- Holds the drive end of a ball screw and stops an overrunning carriage. Datum: base underside z 0, screw axis x 0, z 46, drive face y 0.
- Base deck z 30: M6 at x ±71, y 6, 22; 6 mm pins at x ±64, y 14. Trough x ±33.5, floor z 16; walls x ±77.5; rails from y 29, x 44 to 64, the left one the reference. Shoulders between trough and rails rise to z 33. The carriage's blocks on the rails, x 32 to 76, top z 60, reach y 33.75 in a full overrun.
- Two bearings 47 × 14, y 5 to 33, clamped from y 0 by a retainer, four M4 on 57. Seal 35 × 4 on a 28 sleeve that ends at y 40.
- Belt plate at y 0: M6 at x ±52, z 41, 62. Keep its 10 mm air hole at x 71, z 60 open.
- Bumpers 30 × 15 × 25, M4, x ±48, z 69.5, fronts at y 49; metal contact after 9 mm. About 5 kN each.
- At y 9: cover M4, x ±61, z 80; clamp M4, x ±40, z 83.5.
- Thrust up to 3.9 kN. 600 yearly.

The bearing seat, its shoulder, the seal's seat and the belt plate's face must run true to each other, so they are cut in one set-up from 6061 flat bar.

The 47 bore is 33 deep. Its 41 shoulder touches the outer ring only; behind it come 1.5 of grease room and the seal's seat. The boss hangs between the rails to z 17, which leaves 5.5 of metal under the bore.

The boss is 40 long and is itself the hard stop. The wings stop at y 28, 1 short of the rails. The bumpers sit on faces at y 24, so they stand 9 proud of the boss. A ledge under each keeps it from turning on its single screw. Pins and screws share an overrun's 10 kN.

The left pin has a round hole and the right one a slot toward it, so any housing fits any base. Above the feet the sides step in to x 65, beside the air hole.

The part in CadQuery (millimetres):

```python
"""Fixed housing. The solid's y = 0 is the middle of the boss, 20 in from the drive face; x = 0 is the screw's axis and z = 0 the base's underside."""

import math
import cadquery as cq

PITCH = {3: 0.5, 4: 0.7, 5: 0.8, 6: 1, 8: 1.25}
CORE = {3: 2.5, 4: 3.3, 5: 4.2, 6: 5, 8: 6.8}
CLEAR = {3: 3.4, 4: 4.5, 5: 5.5, 6: 6.6}
TOP_M = 4
FOOT_M = 6
CASE_M = 6
RETAINER_M = 4
BUMPER_M = 4
DOWEL_D = 6
DOWEL_HOLE = 8.5
PIN_SLOT_WAY, PIN_SLOT_PLAY = 1, 0.02  # the right dowel of each pair stands in a slot: its room toward the left one, and across
LEAD_IN = 0.5
BODY_W = 170
BODY_H = 84
AXIS_Z = 46
WALL_X = 77.5
DECK_Z, SHOULDER_H = 30, 3
TROUGH_Z = 16
EDGE_R = 4
COVER_Z = BODY_H - EDGE_R  # underside
OPENING_X = 47.5
END_SCREW_Y, COVER_SCREW_X, CLAMP_SCREW_X = 9, 61, 40
STRIP_Z = 83.5
HOUSING_L, HOUSING_X, HOUSING_BELLY_X, HOUSING_GAP = 40, 65, 31, 1
HOUSING_WING_L = 28  # the wings end here, as the carriage's blocks on the rails run in beside the boss
HOUSING_FOOT_X, HOUSING_FOOT_H = 58, 14
HOUSING_TOE_X, HOUSING_NECK_X = WALL_X - HOUSING_GAP, OPENING_X - HOUSING_GAP / 2
HOUSING_BELLY_Z, HOUSING_ARCH_Z, HOUSING_FOOT_Z = TROUGH_Z + HOUSING_GAP, DECK_Z + SHOULDER_H + HOUSING_GAP, DECK_Z + HOUSING_FOOT_H
HOUSING_BOLT_X, HOUSING_BOLT_Y, HOUSING_PIN_X, TOP_THREAD = 71, 8, 64, 10
THRUST_D = 47
THRUST_W = 14
THRUST_SHOULDER = 41
SPACER_D = 28
SPACER_L = 7
SEAL_D, SEAL_W, GREASE_ROOM, RUNNING_GAP = 35, 4, 1.5, 0.5  # sealing ring G 28 x 35 x 4
RETAINER_CIRCLE = 57
RETAINER_THREAD = 12
THRUST_Y = HOUSING_L - SPACER_L - THRUST_W  # where the two bearings' backs meet
BUMPER_X = 48
BUMPER_Z = 69.5
BUMPER_H = 15
BUMPER_L = 25
BUMPER_R = 3.5
BUMPER_THREAD = 10
BUMPER_GIVE = 9  # then the saddle's end lands on the housing's boss
BUMPER_Y = HOUSING_L + BUMPER_GIVE - BUMPER_L  # their seats, from each end of the base
CASE_BOLT_X, CASE_BOLT_Z, CASE_THREAD = 52, (41, 62), 16
SIDES = (-1, 1)


def on_circle(d, angles=(45, 135, 225, 315)):
    return [(d / 2 * math.cos(math.radians(a)), d / 2 * math.sin(math.radians(a))) for a in angles]


HOUSING_BOLTS = [(s * HOUSING_BOLT_X, e * HOUSING_BOLT_Y) for s in SIDES for e in SIDES]
CASE_BOLTS = [(s * CASE_BOLT_X, z) for s in SIDES for z in CASE_BOLT_Z]


def across(y):
    """The plane of a cross-section at y: x to the right, heights upward; it extrudes toward the drive end."""
    return cq.Workplane("XZ", origin=(0, y, 0))


def both_sides(half):
    """A symmetric outline from its right half, which is listed upward."""
    return [*half, *[(-x, z) for x, z in reversed(half)]]


def tapped(body, face, mouths, m, depth):
    """Blind threads, drilled three pitches deeper."""
    core, drill = CORE[m] / 2, depth + 3 * PITCH[m]
    tool = (
        cq.Workplane("XZ")
        .polyline([(0, 0), (m / 2, 0), (m / 2, -depth), (core, -depth), (core, -drill), (0, -drill - 0.6 * core)])
        .close()
        .revolve(360, (0, 0, 0), (0, 1, 0))
        .val()
    )
    return body.copyWorkplane(face).pushPoints(mouths).cutEach(lambda loc: tool.moved(loc), True)


back = -HOUSING_L / 2
screw_y, foot_y, wing_y, bumper_y = (y + back for y in (END_SCREW_Y, HOUSING_WING_L / 2, HOUSING_WING_L, BUMPER_Y))
ledge = BUMPER_Z - BUMPER_H / 2

housing = (
    across(HOUSING_L / 2)
    .polyline(both_sides([
        (HOUSING_BELLY_X, HOUSING_BELLY_Z), (HOUSING_BELLY_X, HOUSING_ARCH_Z),
        (HOUSING_FOOT_X, HOUSING_ARCH_Z), (HOUSING_FOOT_X, DECK_Z),
        (HOUSING_TOE_X, DECK_Z), (HOUSING_TOE_X, HOUSING_FOOT_Z),
        (HOUSING_X, HOUSING_FOOT_Z), (HOUSING_X, COVER_Z),
        (HOUSING_NECK_X, COVER_Z), (HOUSING_NECK_X, STRIP_Z),
    ]))
    .close()
    .extrude(HOUSING_L)
)

# the wings stand back from the boss
wings = (
    across(wing_y)
    .pushPoints([(s * (HOUSING_BELLY_X + BODY_W / 2) / 2, 0) for s in SIDES])
    .rect(BODY_W / 2 - HOUSING_BELLY_X, 2 * BODY_H)
    .extrude(-HOUSING_L)
)
housing = housing.cut(wings)

# the bumpers' seats, with a ledge that keeps each from turning
bumper_seats = (
    across(bumper_y)
    .pushPoints([(s * (HOUSING_BELLY_X + HOUSING_TOE_X) / 2, ledge + BUMPER_H) for s in SIDES])
    .rect(HOUSING_TOE_X - HOUSING_BELLY_X, 2 * BUMPER_H)
    .extrude(-HOUSING_L)
    .edges("|Y")
    .fillet(BUMPER_R)
)
housing = housing.cut(bumper_seats)

bolt_holes = (
    cq.Workplane("XY", origin=(0, foot_y, DECK_Z))
    .pushPoints(HOUSING_BOLTS)
    .circle(CLEAR[FOOT_M] / 2)
    .extrude(HOUSING_FOOT_H)
)
# H7, on the side of the reference rail
left_pin = (
    cq.Workplane("XZ", origin=(-HOUSING_PIN_X, foot_y, DECK_Z))
    .polyline([(0, 0), (DOWEL_D / 2, 0), (DOWEL_D / 2, DOWEL_HOLE), (0, DOWEL_HOLE + 0.3 * DOWEL_D)])
    .close()
    .revolve(360, (0, 0, 0), (0, 1, 0))
)
# It points at the other dowel, so that their distance may scatter while its flanks keep the piece from turning.
right_pin = (
    cq.Workplane("XY", origin=(HOUSING_PIN_X, foot_y, DECK_Z))
    .slot2D(PIN_SLOT_WAY + DOWEL_D + PIN_SLOT_PLAY, DOWEL_D + PIN_SLOT_PLAY)
    .extrude(DOWEL_HOLE)
)
housing = housing.cut(bolt_holes).cut(left_pin).cut(right_pin)

housing = tapped(housing, cq.Workplane("XY", origin=(0, screw_y, COVER_Z)),
                 [(s * COVER_SCREW_X, 0) for s in SIDES], TOP_M, TOP_THREAD)
housing = tapped(housing, cq.Workplane("XY", origin=(0, screw_y, STRIP_Z)),
                 [(s * CLAMP_SCREW_X, 0) for s in SIDES], TOP_M, TOP_THREAD)
housing = tapped(housing, cq.Workplane("ZX", origin=(0, bumper_y, 0)),
                 [(BUMPER_Z, s * BUMPER_X) for s in SIDES], BUMPER_M, BUMPER_THREAD)

# Behind a shoulder that bears on the outer ring only: room for grease, then the H8 seat of a sealing ring.
shoulder = THRUST_Y + THRUST_W
seal = shoulder + GREASE_ROOM
bore = (
    cq.Workplane("XY", origin=(0, back, AXIS_Z))
    .polyline([
        (0, 0),
        (THRUST_D / 2 + LEAD_IN, 0), (THRUST_D / 2, LEAD_IN), (THRUST_D / 2, shoulder),  # H7, for two 7204
        (THRUST_SHOULDER / 2, shoulder), (THRUST_SHOULDER / 2, seal),
        (SEAL_D / 2 + LEAD_IN, seal), (SEAL_D / 2, seal + LEAD_IN), (SEAL_D / 2, seal + SEAL_W),
        (SPACER_D / 2 + RUNNING_GAP, seal + SEAL_W), (SPACER_D / 2 + RUNNING_GAP, HOUSING_L),
        (0, HOUSING_L),
    ])
    .close()
    .revolve(360, (0, 0, 0), (0, 1, 0))
)
housing = housing.cut(bore)

housing = tapped(housing, cq.Workplane("XZ", origin=(0, back, AXIS_Z)),
                 on_circle(RETAINER_CIRCLE), RETAINER_M, RETAINER_THREAD)
housing = tapped(housing, across(back), CASE_BOLTS, CASE_M, CASE_THREAD)

result = housing
```
